Each joint of this robot turns on a hollow pivot, because a 4 mm driven axle runs through its middle and must not touch it. Please design that pivot. Three per robot; order for 90 a year.

Start at z = 0, the inner face of a printed gear case with a reamed 7.95 mm hole, 3 mm deep. At z = 29 stands the inner face of a side plate with the same hole; that plate has to come off for service, while the pivot stays in the case.

Two plastic bushes of the neighbouring link turn on it, at z = 0.2 to 4 and z = 25 to 28.8, flanges included. Their 12 mm bores close to 11.94 mm once fitted. Motion is slow, through about 115° at most, with damping grease. If a child forces the joint against its stop, one bush can press with 420 N.

One end must stay put and the other must let go, so the two spigots differ. The one in the gear case is 8.04 mm, a press of 0.09 mm. The one in the side plate is 7.89 mm and slips in with 0.06 mm. Both are 3 mm long, with lead-in chamfers.

Between them a journal of 11.85 mm runs 29 mm from shoulder to shoulder, so the tube also spaces the two walls. It leaves 0.09 mm in the fitted bushes for grease. The 5.8 mm bore clears the axle by 0.9 mm all round.

The weakest section is the slip spigot. The 420 N acts near that end and puts about 370 N on it, 1.5 mm from the shoulder: 555 N mm over 34 mm³, or 16 MPa. Aluminium 6061-T6 carries that easily and turns quickly. Journal, slip spigot and bore come from one chucking; the pressed spigot follows in a collet.

CAD program (build123d, mm):

```python
"""Joint tube. Pressed into the gear case at z = 0; the side plate slips onto its other spigot."""

from build123d import *

LEAD_IN = 0.4
PLATE_IN = 19  # from the link's middle plane to the inner face of the side plate
CASE_Y = 10  # and, the other way, to the inner face of the gear case
TUBE_D, TUBE_BORE, SPIGOT_PLAY = 12, 5.8, 0.06
TUBE_PLAY = 0.15  # the bushes close by 0.06 as they are pressed in
SPIGOT_L, PRESS = 3, 0.09
BEARING_SEAT = 7.95  # the reamed hole in the gear case and in the side plate


def turned(profile):
    """The solid of revolution about z of a half section (radius, z)."""
    with BuildPart() as piece:
        with BuildSketch(Plane.XZ):
            Polygon(*profile, align=None)
        revolve(axis=Axis.Z)
    return piece.part


TUBE_L = PLATE_IN + CASE_Y

tight, slip, journal, hole, c = (BEARING_SEAT + PRESS) / 2, (BEARING_SEAT - SPIGOT_PLAY) / 2, (TUBE_D - TUBE_PLAY) / 2, TUBE_BORE / 2, LEAD_IN

result = turned([(hole, -SPIGOT_L), (tight - c, -SPIGOT_L), (tight, c - SPIGOT_L), (tight, 0), (journal, 0), (journal, TUBE_L - c), (journal - c, TUBE_L),
               (slip, TUBE_L), (slip, TUBE_L + SPIGOT_L - c), (slip - c, TUBE_L + SPIGOT_L), (hole, TUBE_L + SPIGOT_L)])
```
